- Link between shoulder and elbow of a robot arm with 16 kg payload. The axes are parallel, 680 mm apart.
- It bolts to two reducer outputs that face the same way in one plane. Shoulder: 160 mm across, twelve M10 on 122 mm, peak 3,000 N m. Elbow: 125 mm across, twelve M8 on 104 mm, peak 1,250 N m.
- The screws go in from the outer side, with a straight driver.
- A conduit of 48 mm must pass from shoulder to elbow, protected.
- Datum: shoulder axis, x toward the elbow, z up. On the reducers' side sit a round steel stop, 26 mm, at x 543, z −14, and a steel stop block, 45 × 90 mm, centred at x 160, z 16.
- Each reducer output has an 8 mm hole for a locating pin, 10 mm inside its screw circle, toward −x.
- Two conduit holders face the outer side at x 84 and x 596, z 0, their feet 23 mm outward of the reducer outputs' plane, each on two M6 set 16 mm apart in z.
- A 5 mm gauge pin sets the zero of each joint: shoulder (A2) at x 0, z 117, elbow (A3) at x 680, z 107.
- Every kilogram loads the shoulder motor. 40 a year.

Low weight, a hollow for the conduit and two flat hubs suit a box beam cast in A356 and heat-treated to T6. It is sand-cast round one core. The box has 8 mm walls, but round the foot of the pockets they are 21 mm and more, save for 13 to 15 mm at four flutes in the elbow's end, and four solid corners between pocket and hollow are about 40 mm thick. The foundry must chill or feed these corners, or they shrink porous close to the hubs. From solid it would start as a 61 kg block.

The beam is 152 mm high at its slimmest and grows to 188 mm at the shoulder and 198 mm at the elbow, where the hubs feed in their torque. Each hub has a 5 mm deep pilot that centres it on the reducer, and a reamed 6 mm hole for the shank of a diamond pin, whose 8 mm head only clocks it, so the two never fight.

Open pockets behind the hubs let a straight driver reach the screws and the conduit enter. It then runs inside the beam. The screw seats are faced for hardened washers, because bare heads would press into aluminium.

The stops are steel let into the casting: a seat 8 mm deep for the round one and a pocket 14 mm deep for the block. The edges of these seats take the blow, not the screws.

CAD program (CadQuery, mm):

```python
"""Upper arm."""

import math
import cadquery as cq

UPPER_L = 680
PITCH = {3: 0.5, 4: 0.7, 5: 0.8, 6: 1, 8: 1.25, 10: 1.5, 12: 1.75, 16: 2, 20: 2.5}
CLEAR = {3: 3.4, 4: 4.5, 5: 5.5, 6: 6.6, 8: 9, 10: 11, 12: 13.5, 16: 17.5, 20: 22}
STOCK = 3
DRAFT = 1.5
LEAD_IN = 0.5
PLAY = 0.04
WIDE_PLAY = 0.04
HUB_SHANK = (6, 9)
PEG_D = 26
PEG_SEAT = 8
ZERO_PIN = 5
WASHERS = {5: (5.3, 10, 1), 6: (6.4, 12, 1.6), 8: (8.4, 16, 1.6), 10: (10.5, 20, 2), 12: (13, 24, 2.5), 20: (21, 37, 3)}  # ISO 7089, 300 HV
CYCLO_125 = dict(out=160, out_pcd=122, out_count=12, out_screw=10)
CYCLO_60 = dict(out=125, out_pcd=104, out_count=12, out_screw=8)
PILOT_H = 5
JOINT_Y = -95
HUB_Y = -90
BEAM = [(0, 94), (60, 90), (150, 85), (340, 80), (500, 76), (580, 80), (640, 94), (UPPER_L, 99)]
BEAM_BACK, BEAM_MID, BEAM_FACE, BEAM_WALL, BEAM_FULL = 92, 102, 187, 8, 5
SHOULDER_FLANGE_R, ELBOW_FLANGE_R, POCKET_R, POCKET_END_R, POCKET_L, POCKET_Y, ARM_HOLDER = 128, 106, 73, 43, 68, -118, 84
NAME_PAD, A2_ZERO_R, A3_ZERO_R, ELBOW_FLUTES = (150, 500, -48, 48), 117, 107, (-30, 0, 30, 60)
A3_PEG = (543, -14)
A2_BLOCK, A2_BLOCK_X, A2_BLOCK_Y, A2_BLOCK_FOOT, NOSE_ZS = (45, 90, 35), 160, -91, 14, (6, 26)  # A2's stop block is let into the arm's back; 38 kN bear on its pocket with 60 MPa
A2_BLOCK_BOLTS = [(x, z) for x in (-12, 12) for z in (-33, 33)]
HOLDER_BOLTS = [(0, -8), (0, 8)]


def circle_of(count, pcd, start=0):
    return [polar(pcd / 2, start + 360 * k / count) for k in range(count)]


def polar(radius, angle):
    return radius * math.cos(math.radians(angle)), radius * math.sin(math.radians(angle))


def shifted(spots, u, v):
    return [(a + u, b + v) for a, b in spots]


def panel(width, height, radius):
    return cq.Sketch().rect(width, height).vertices().fillet(radius)


def turn(profile, spots=((0, 0),)):
    """Revolves (radius, y) corners about axes along y, at each (x, z) spot."""
    body = cq.Workplane("XY").polyline(profile).close().revolve(360, (0, 0), (0, 1)).val()
    return cq.Workplane("XY").newObject([body.moved(cq.Location(cq.Vector(x, 0, z))) for x, z in spots])


def section(x, y0, y1, z0, z1, n, mid):
    """The outline across X: y0 to y1 wide at the parting mid, z0 to z1 high, with draft. n: 2 an ellipse, 6 nearly square."""
    y, half, edges = (y0 + y1) / 2, (y1 - y0) / 2, []
    for high in (z1 - mid, z0 - mid):
        lean = min(math.tan(math.radians(DRAFT)) * abs(high), 0.6 * half)
        turns = [k * math.pi / 200 for k in range(201)]
        rise = [abs(math.sin(t)) ** (2 / n) if 0 < k < 200 else 0 for k, t in enumerate(turns)]
        fine = [(x, y + (half - lean * r) * math.copysign(abs(math.cos(t)) ** (2 / n), math.cos(t)), mid + high * r) for t, r in zip(turns, rise)]
        run = [0]
        for a, b in zip(fine, fine[1:]):
            run.append(run[-1] + math.dist(a, b))
        points = [cq.Vector(*fine[0])]
        for k in range(1, 16):
            s = run[-1] * k / 16
            i = max(j for j, length in enumerate(run) if length <= s)
            a, b = cq.Vector(*fine[i]), cq.Vector(*fine[i + 1])
            points.append(a + (b - a) * ((s - run[i]) / (run[i + 1] - run[i])))
        points.append(cq.Vector(*fine[-1]))
        ways = [cq.Vector(0, -lean, way * high).normalized() * (run[-1] / 16) for way in (1, -1)]
        edges.append(cq.Edge.makeSpline(points, tangents=ways, parameters=list(range(17)), scale=False))
    return cq.Wire.assembleEdges(edges)


def even(rows):
    """Rows at even steps, on curves that pass through the given ones and never overshoot them."""
    steps = [math.hypot(b[0] - a[0], max(abs(v - u) for u, v in zip(a[1:5], b[1:5]))) for a, b in zip(rows, rows[1:])]
    rates = [[(v - u) / h for u, v in zip(a, b)] for a, b, h in zip(rows, rows[1:], steps)]
    slopes = [rates[0], *([2 * p * q / (p + q) if p * q > 0 else 0 for p, q in zip(a, b)] for a, b in zip(rates, rates[1:])), rates[-1]]
    out, count = [], min(max(round(sum(steps) / 18), 24), 44)
    for i in range(count):
        s, k = i * sum(steps) / (count - 1), 0
        while k < len(steps) - 1 and s > steps[k]:
            s, k = s - steps[k], k + 1
        t, h = s / steps[k], steps[k]
        out.append([(1 + 2 * t) * (1 - t) ** 2 * a + t * (1 - t) ** 2 * h * p + t * t * (3 - 2 * t) * b + t * t * (t - 1) * h * q for a, b, p, q in zip(rows[k], rows[k + 1], slopes[k], slopes[k + 1])])
    return out


def sculpt(rows, mid=0):
    """A smooth solid along X through rows (x, y0, y1, z0, z1, n), given in the XZ plane's coordinates."""
    place = cq.Location(cq.Plane.named("XZ"))
    return cq.Workplane(obj=cq.Solid.makeLoft([section(*row, mid).moved(place) for row in even(rows)]))


def drilled(spots, y, d, depth):
    """Plain cylinders from y toward -Y."""
    return cq.Workplane("XZ", origin=(0, y, 0)).pushPoints(spots).circle(d / 2).extrude(depth)


def milled(spot, y, size, depth, radius=10):
    """A rounded rectangle from y toward -Y."""
    return cq.Workplane("XZ", origin=(spot[0], y, spot[1])).placeSketch(panel(*size, radius)).extrude(depth)


def faced(spot, y, d, over=STOCK + 1):
    """Clears a circle down to the face."""
    return drilled([spot], y + over, d, over)


def seat(spot, y, d, depth):
    """An H7 bore with a lead-in."""
    return turn([(0, y - depth), (d / 2, y - depth), (d / 2, y - LEAD_IN), (d / 2 + LEAD_IN, y), (0, y)], [spot])


def reamed(spots, y, d, depth):
    end = y - depth - 1
    return turn([(0, end - d / 2 * math.tan(math.radians(20))), (d / 2, end), (d / 2, y), (0, y)], spots)


def tapped(spots, y, m, depth):
    """Blind threaded holes from y toward +Y."""
    core, full, deep = (m - PITCH[m]) / 2, y + depth, y + depth + 2 * PITCH[m]
    return turn([(0, deep + core * math.tan(math.radians(20))), (core, deep), (core, full), (m / 2, full), (m / 2, y), (0, y)], spots)


def output_bolts(r):
    return circle_of(r["out_count"], r["out_pcd"], 180 / r["out_count"])


def output_dowel(r):
    return [(10 - r["out_pcd"] / 2, 0)]


def hub_cuts(r, x, flange_r):
    bolts = shifted(output_bolts(r), x, 0)
    return [faced((x, 0), HUB_Y, 2 * flange_r + 24),
            seat((x, 0), HUB_Y, r["out"] + WIDE_PLAY, PILOT_H),  # carrier pilot
            drilled(bolts, JOINT_Y, CLEAR[r["out_screw"]], 14),  # carrier screws
            reamed(shifted(output_dowel(r), x, 0), JOINT_Y, *HUB_SHANK),  # carrier dowel
            drilled(bolts, JOINT_Y - 13, WASHERS[r["out_screw"]][1] + 2, 12)]  # washer seats


ARM_HOLDERS = [(ARM_HOLDER, 0), (UPPER_L - ARM_HOLDER, 0)]
A2_BLOCK_AT = (A2_BLOCK_X, sum(NOSE_ZS) / 2)
UPPER_ARM_CUTS = [*hub_cuts(CYCLO_125, 0, SHOULDER_FLANGE_R), *hub_cuts(CYCLO_60, UPPER_L, ELBOW_FLANGE_R),
                  tapped([p for spot in ARM_HOLDERS for p in shifted(HOLDER_BOLTS, *spot)], POCKET_Y, 6, 12),  # conduit holders
                  milled((-SHOULDER_FLANGE_R - 8, 0), HUB_Y + STOCK, (22, 90), BEAM_MID + HUB_Y + 12 + STOCK),  # a flat where the runner was
                  reamed([(0, A2_ZERO_R)], HUB_Y, ZERO_PIN, 16),  # A2 zero
                  tapped([(0, A2_ZERO_R)], POCKET_Y, 6, 14),  # its dust screw
                  reamed([(UPPER_L, A3_ZERO_R)], HUB_Y, ZERO_PIN, 24),  # A3 zero
                  faced(A3_PEG, HUB_Y, 50),  # stop peg's pad
                  seat(A3_PEG, HUB_Y, PEG_D + PLAY, PEG_SEAT),
                  drilled([A3_PEG], HUB_Y - PEG_SEAT, 10, 20),  # stop peg's thread
                  milled(A2_BLOCK_AT, A2_BLOCK_Y + STOCK + 2, (A2_BLOCK[0] + 40, A2_BLOCK[1] + 30), STOCK + 2),  # stop block's pad
                  milled(A2_BLOCK_AT, A2_BLOCK_Y, (A2_BLOCK[0] + 21, A2_BLOCK[1] + 0.1), A2_BLOCK_FOOT),  # stop block's pocket
                  drilled(shifted(A2_BLOCK_BOLTS, *A2_BLOCK_AT), A2_BLOCK_Y - A2_BLOCK_FOOT, 8, 17)]  # stop block's threads


def beam_rows():
    def end(x, r, way):
        return [(x + way * r * f, r * math.sqrt(1 - f * f), (1 - f ** BEAM_FULL) ** (1 / BEAM_FULL)) for f in (0.25, 0.5, 0.7, 0.85, 0.94, 0.985)]
    rows = end(*BEAM[0], -1)[::-1] + [(x, half, 1) for x, half in BEAM] + end(*BEAM[-1], 1)
    return [(x, -half, half, BEAM_BACK, BEAM_MID + (BEAM_FACE - BEAM_MID) * rise, BEAM_FULL) for x, half, rise in rows]


def upper_arm_shell():
    shell = sculpt(beam_rows(), BEAM_MID)
    for x, r in ((0, SHOULDER_FLANGE_R), (UPPER_L, ELBOW_FLANGE_R)):
        shell = shell.union(turn([(0, HUB_Y + STOCK), (r - 1, HUB_Y + STOCK), (r, -BEAM_MID), (r - 3, -BEAM_MID - 6), (85, -BEAM_MID - 18), (0, -BEAM_MID - 18)], [(x, 0)]))
    shell = shell.union(turn([(0, -98), (22, -98), (20, HUB_Y + STOCK), (0, HUB_Y + STOCK)], [A3_PEG]))
    block_pad = (
        cq.Workplane(cq.Plane((A2_BLOCK_AT[0], 2 - BEAM_MID, A2_BLOCK_AT[1]), (1, 0, 0), (0, 1, 0)))
        .placeSketch(panel(A2_BLOCK[0] + 34, A2_BLOCK[1] + 24, 12))
        .extrude(A2_BLOCK_Y + STOCK + BEAM_MID - 2, taper=3)
    )
    shell = shell.union(block_pad)
    shell = shell.union(turn([(0, POCKET_Y), (7, POCKET_Y), (8.5, -BEAM_MID - 3), (0, -BEAM_MID - 3)], [(0, A2_ZERO_R)]))
    shell = shell.union(turn([(0, -BEAM_MID - 10), (6.5, -BEAM_MID - 10), (7.5, -BEAM_MID), (7, HUB_Y + STOCK), (0, HUB_Y + STOCK)], [(UPPER_L, A3_ZERO_R)]))
    x0, x1, z0, z1 = NAME_PAD
    name_pad = (
        cq.Workplane("XZ", origin=((x0 + x1) / 2, 6 - BEAM_FACE, (z0 + z1) / 2))
        .placeSketch(panel(x1 - x0, z1 - z0, 8))
        .extrude(7, taper=10)
    )
    shell = shell.union(name_pad)
    flutes = shifted([polar(95, angle) for angle in ELBOW_FLUTES], UPPER_L, 0)
    return shell.cut(turn([(0, -BEAM_FACE - 5), (10, -BEAM_FACE - 5), (7, -BEAM_MID - 8), (0, -BEAM_MID - 8)], flutes))


def pocket(x, way):
    """Two arcs and their common tangents, through the arm's face."""
    c = (POCKET_R - POCKET_END_R) / POCKET_L
    s = math.sqrt(1 - c * c)
    near, far = x + way * POCKET_R * c, x + way * (POCKET_L + POCKET_END_R * c)
    return (
        cq.Workplane("XZ", origin=(0, POCKET_Y, 0))
        .moveTo(near, POCKET_R * s)
        .threePointArc((x - way * POCKET_R, 0), (near, -POCKET_R * s))
        .lineTo(far, -POCKET_END_R * s)
        .threePointArc((x + way * (POCKET_L + POCKET_END_R), 0), (far, POCKET_END_R * s))
        .close()
        .extrude(BEAM_FACE + 25 + POCKET_Y)
    )


def upper_arm_core():
    rows = [(x, BEAM_WALL - half, half - BEAM_WALL, BEAM_BACK + BEAM_WALL + 1, BEAM_FACE - BEAM_WALL, BEAM_FULL) for x, half in [(100, 86), *BEAM[2:5], (578, 78)]]
    return (
        sculpt(rows, BEAM_MID + BEAM_WALL)
        .cut(drilled([A3_PEG], HUB_Y, PEG_D + 16, HUB_Y - POCKET_Y - 1))
        .cut(milled(A2_BLOCK_AT, HUB_Y, (A2_BLOCK[0] + 36, A2_BLOCK[1] + 16), A2_BLOCK_FOOT + 17 - A2_BLOCK_Y + HUB_Y, 12))
        .union(pocket(0, 1))
        .union(pocket(UPPER_L, -1))
        .union(drilled([(0, 0)], POCKET_Y + 2, 72, BEAM_FACE + POCKET_Y + 2))  # round step in the shoulder pocket's floor
    )


# Ribs and bosses meet their walls without the pattern's fillets
casting = upper_arm_shell().cut(upper_arm_core())
for tool in UPPER_ARM_CUTS:
    casting = casting.cut(tool, clean=False)

result = casting
```
